One plate must hold all the gear centres of a servo. Datum: middle of its lower face, y toward the lead, z up. It lies on a 29 x 13 case, 10.6 wide inside, and carries the cover at z = 3.5, whose end walls' inner faces are at y = ±13.5. M1.4 screws pass at (±5, ±12.8). Round the motor the case is bored 12, and its web between motor and potentiometer is notched 3.6 wide and 0.6 deep about x = 0.

Below, at y = -5.2: motor, face at z = -0.5, nose 3 x 0.6, M1.4 threads at x = ±4, 2.5 mm pinion up to z = 2.5. At y = 7.3: potentiometer, face at z = 0, bush 3.2 x 0.7, shaft 1.4; ear tops at z = -1.5, (±3.6, 2.7), for thread-forming M1.4.

Above: fixed pins, 1.5 at y = 0.4 and 1.0 at y = -5.6. The first pin's gear is 9.44 across, z = 1.6 to 2.4. The second's is a cap, bore 5.7, ceiling z = 5.2. Bearing 4 x 8 x 2 at y = 7.3, z = 2.7, held by its bore: 115 N sideways. 20,000 yearly.

Motor, pins, bearing and potentiometer all locate here, so the centres come from one tool. PA6-GF30, injection moulded, suits the many bosses. The pin sockets are moulded small and reamed 0.012 under the pins for a press fit.

The 1.0 pin has to stand almost over the motor's pinion. It gets a hollow tower, 5.2 across, which steps to 2.8 inside the cap and opens toward the first gear. A pad under the floor meets the motor's face and deepens the 1.5 pin's socket, which holds 2 mm of pin.

The bearing presses on a spigot of 4.04, bored 1.8 for the potentiometer's shaft. Its 115 N acts above a 1 mm floor, so 0.8 ribs run from the pedestal to the side and end walls. The room for the first gear alone would undercut the spigot by 0.05, which would score the bearing's seat as the mould opens, so the pedestal is filled out to y = 5.25 there, which still leaves the gear 0.13. The curved rib round that gear alone would end 0.02 from the side walls, too thin a gap for steel, so the gap is filled from the rib's ends to y = 2.9, where it is 0.5 wide.

Lips 0.7 high locate the cover at both ends, and two below enter the case to stop the deck turning. The pilots for motor and potentiometer have 0.04 of play.

The model, in CadQuery:

```python
"""Gear deck. Carries motor, pins, lower bearing and potentiometer, so that one piece holds all centres. With stock, before its sockets are reamed."""

import cadquery as cq

LENGTH, WIDTH, CORNER = 29, 13, 1
DECK_Z = 17
COVER_Z = 20.5
SIDE_WALL, END_WALL, FLOOR = 0.8, 1, 1
DRAFT, EDGE, LEAD_IN, DRILL_POINT = 0.5, 0.25, 0.15, 0.3
LIP_T, LIP_H, LIP_PLAY, CASE_PLAY = 0.8, 0.7, 0.05, 0.1  # locating lips, their play a side in the top cover and in the case
SCREW_X, SCREW_Y = 5, 12.8
SCREW_HOLE = 1.6
POST_R = 1.65
CORNERS = [(sx * SCREW_X, sy * SCREW_Y) for sy in (-1, 1) for sx in (-1, 1)]
SOCKET_BOSS = 3


class Gear:
    def __init__(self, module, teeth, shift, addendum, thinned):
        self.module, self.teeth, self.shift = module, teeth, shift
        self.addendum, self.thinned = addendum, thinned


MOTOR_PINION, WHEEL_1 = Gear(0.2, 10, 0.4, 0.9, 0.01), Gear(0.2, 46, -0.4, 1, 0.03)
PINION_2, WHEEL_3 = Gear(0.25, 10, 0.4, 0.9, 0.01), Gear(0.25, 38, -0.4, 1, 0.02)
PINION_3, OUTPUT_WHEEL = Gear(0.3, 11, 0.4, 0.9, 0.015), Gear(0.3, 35, -0.4, 1, 0.01)
TIP_ROOM = 0.2


def centres(a, b):
    return a.module * (a.teeth + b.teeth) / 2


def tip_d(gear):
    return gear.module * (gear.teeth + 2 * (gear.shift + gear.addendum))


OUTPUT_Y = 7.3
MIDDLE_Y = OUTPUT_Y - centres(PINION_3, OUTPUT_WHEEL)
END_Y = MIDDLE_Y - centres(PINION_2, WHEEL_3)
MOTOR_Y = MIDDLE_Y - centres(MOTOR_PINION, WHEEL_1)
MOTOR_Z = 16.5
MOTOR_PAD_D = 11.7
MIDDLE_PIN = 1.5
MIDDLE_PIN_Z = MOTOR_Z
END_PIN = 1
END_PIN_Z = 20.5
END_PLAY = 0.1
PIN_PRESS = 0.012
BOSS_PRESS = 0.04
PILOT_PLAY = 0.04
MIDDLE_BOSS_Z, TOWER_Z = 18.5, 22.1
DECK_SOCKETS = [(MIDDLE_Y, MIDDLE_PIN - PIN_PRESS, MIDDLE_BOSS_Z, MIDDLE_BOSS_Z - MIDDLE_PIN_Z + END_PLAY), (END_Y, END_PIN - PIN_PRESS, TOWER_Z, TOWER_Z - END_PIN_Z)]
OUTPUT_Z = 19.7
LOWER_BORE = 4
CASE_WALL = 1.2
INNER_R = 0.4
POST_CORNER = 1.2
NOSE_D = 3
MOTOR_HOLE_X = 4
TOWER_D, TOWER_TOP_D, TOWER_STEP_Z, TOWER_ROOM_Z = 5.2, 2.8, 21, 19.7
PEDESTAL_D, DECK_RIB, DECK_RIB_Z, SPIGOT_H, SIDE_LIP_Y, SIDE_LIP_L = 4.9, 0.8, 19.4, 1.9, 9.7, 2
SPIGOT_FOOT_D, RIB_END_L = 4.1, 1.5
POT_H = 3
POT_BUSH = 3.2
POT_BUSH_H = 0.7
POT_HOLE = 1.8
EAR_X, EAR_Y, EAR_D, EAR_T, EAR_PILOT = 3.6, -4.6, 3, 1.5, 1.15


def rounded(length, width, radius):
    return cq.Sketch().rect(length, width).vertices().fillet(radius)


def room(side_wall, end_wall, post_corner=POST_R):
    """The inside of a case part, between its walls and corner posts."""
    x, y = WIDTH / 2 - side_wall, LENGTH / 2 - end_wall
    post_x, post_y = SCREW_X - POST_R, SCREW_Y - POST_R
    points = [
        (x, -post_y), (x, post_y), (post_x, post_y), (post_x, y),
        (-post_x, y), (-post_x, post_y), (-x, post_y), (-x, -post_y),
        (-post_x, -post_y), (-post_x, -y), (post_x, -y), (post_x, -post_y),
        (x, -post_y),
    ]
    return (
        cq.Sketch()
        .polygon(points)
        .vertices("not (<X or >X or <Y or >Y)")
        .fillet(post_corner)
        .reset()
        .vertices("<X or >X or <Y or >Y")
        .fillet(INNER_R)
    )


def post(y, z, d, height, taper=0):
    """A round piece on the centre line, from z."""
    return cq.Workplane("XY", origin=(0, y, z)).circle(d / 2).extrude(height, taper=taper)


def socket(d, depth, stock=0.0, lead_in=LEAD_IN):
    """A reamed hole down from z = 0, with its lead-in and drill point; with stock, as it is moulded."""
    r = d / 2 - stock
    return (
        cq.Workplane("XZ")
        .polyline([(0, 0), (d / 2 + lead_in, 0), (r, -lead_in - stock), (r, -depth), (0, -depth - DRILL_POINT * 2 * r)])
        .close()
        .revolve(360, (0, 0, 0), (0, 1, 0))
    )


stock = 0.0

high, sweep = COVER_Z - DECK_Z, tip_d(WHEEL_1) / 2 + TIP_ROOM
up = lambda z: z - DECK_Z - FLOOR
floor = cq.Workplane("XY", origin=(0, 0, FLOOR))

# ribs brace the bearing boss against the last mesh
standing = post(MIDDLE_Y, FLOOR, 2 * (sweep + DECK_RIB), up(DECK_RIB_Z)).cut(
    floor.center(0, MIDDLE_Y + 1 - WIDTH).rect(2 * WIDTH, 2 * WIDTH).extrude(up(DECK_RIB_Z))
)
rib_end = LENGTH / 2 - OUTPUT_Y - END_WALL
for y, length, width in (
    (MIDDLE_Y + 1 + RIB_END_L / 2, WIDTH - SIDE_WALL, RIB_END_L),  # joins the curved rib's ends to the side walls
    (OUTPUT_Y + rib_end / 2, DECK_RIB, rib_end),
    (OUTPUT_Y, WIDTH - SIDE_WALL, DECK_RIB),
):
    standing = standing.union(floor.center(0, y).rect(length, width).extrude(up(DECK_RIB_Z)))
for y, d, top in ((END_Y, TOWER_D, TOWER_STEP_Z), (END_Y, TOWER_TOP_D, TOWER_Z), (OUTPUT_Y, PEDESTAL_D, OUTPUT_Z)):
    standing = standing.union(post(y, FLOOR, d, up(top), DRAFT))
# room for wheel 1
standing = standing.cut(post(MIDDLE_Y, FLOOR, 2 * sweep, up(TOWER_Z), -DRAFT))
# fills the pedestal out under the spigot, which that room would undercut
standing = standing.union(post(OUTPUT_Y, FLOOR, SPIGOT_FOOT_D, up(OUTPUT_Z), DRAFT))

inside = floor.placeSketch(
    room(SIDE_WALL + 0.05, END_WALL + LIP_PLAY + LIP_T + 0.05, POST_CORNER / 2)
).extrude(high, taper=-DRAFT)
deck = (
    cq.Workplane("XY")
    .placeSketch(rounded(WIDTH, LENGTH, CORNER))
    .extrude(high, taper=DRAFT)
    .cut(inside)
    .union(standing)
)

# each lip enters between two corner posts, against the end wall
lip = (
    cq.Workplane("XY")
    .placeSketch(rounded(2 * (SCREW_X - POST_R - LIP_PLAY), LIP_T, LIP_T / 2 - 0.02))
    .extrude(LIP_H, taper=4 * DRAFT)
)
# two lips clock it in the case
side_lip = (
    cq.Workplane("XY")
    .placeSketch(rounded(LIP_T, SIDE_LIP_L, EDGE))
    .extrude(LIP_H, taper=4 * DRAFT)
    .mirror("XY")
)
for way in (-1, 1):
    deck = deck.union(lip.translate((0, way * (LENGTH / 2 - END_WALL - LIP_T / 2 - LIP_PLAY), high)))
    deck = deck.union(side_lip.translate((way * (WIDTH / 2 - CASE_WALL - CASE_PLAY - LIP_T / 2), SIDE_LIP_Y, 0)))

for y, d in ((MOTOR_Y, MOTOR_PAD_D), (MIDDLE_Y, SOCKET_BOSS)):
    deck = deck.union(post(y, MOTOR_Z - DECK_Z, d, DECK_Z - MOTOR_Z))
deck = deck.union(post(MIDDLE_Y, FLOOR, SOCKET_BOSS, up(MIDDLE_BOSS_Z)))
spigot = post(OUTPUT_Y, OUTPUT_Z - DECK_Z, LOWER_BORE + BOSS_PRESS, SPIGOT_H).faces(">Z").edges().chamfer(LEAD_IN)
deck = deck.union(spigot)

ears = [(-EAR_X, OUTPUT_Y + EAR_Y), (EAR_X, OUTPUT_Y + EAR_Y)]
deck = deck.union(cq.Workplane("XY").pushPoints(ears).circle(EAR_D / 2).extrude(-(POT_H - EAR_T)))

# pilot for the motor's nose, open toward wheel 1
deck = deck.cut(post(MOTOR_Y, MOTOR_Z - DECK_Z, NOSE_D + PILOT_PLAY, TOWER_ROOM_Z - MOTOR_Z))
deck = deck.cut(post(OUTPUT_Y, 0, POT_BUSH + PILOT_PLAY, POT_BUSH_H + 0.1))
for y, d, z, depth in DECK_SOCKETS:
    deck = deck.cut(socket(d, depth, stock).translate((0, y, z - DECK_Z)))

deck = (
    deck.faces(">Z")
    .workplane(origin=(0, 0, 0))
    .pushPoints(ears)
    .hole(EAR_PILOT)
    .pushPoints([(0, OUTPUT_Y)])
    .hole(POT_HOLE)
    .pushPoints(CORNERS + [(-MOTOR_HOLE_X, MOTOR_Y), (MOTOR_HOLE_X, MOTOR_Y)])
    .hole(SCREW_HOLE)
)

result = deck
```
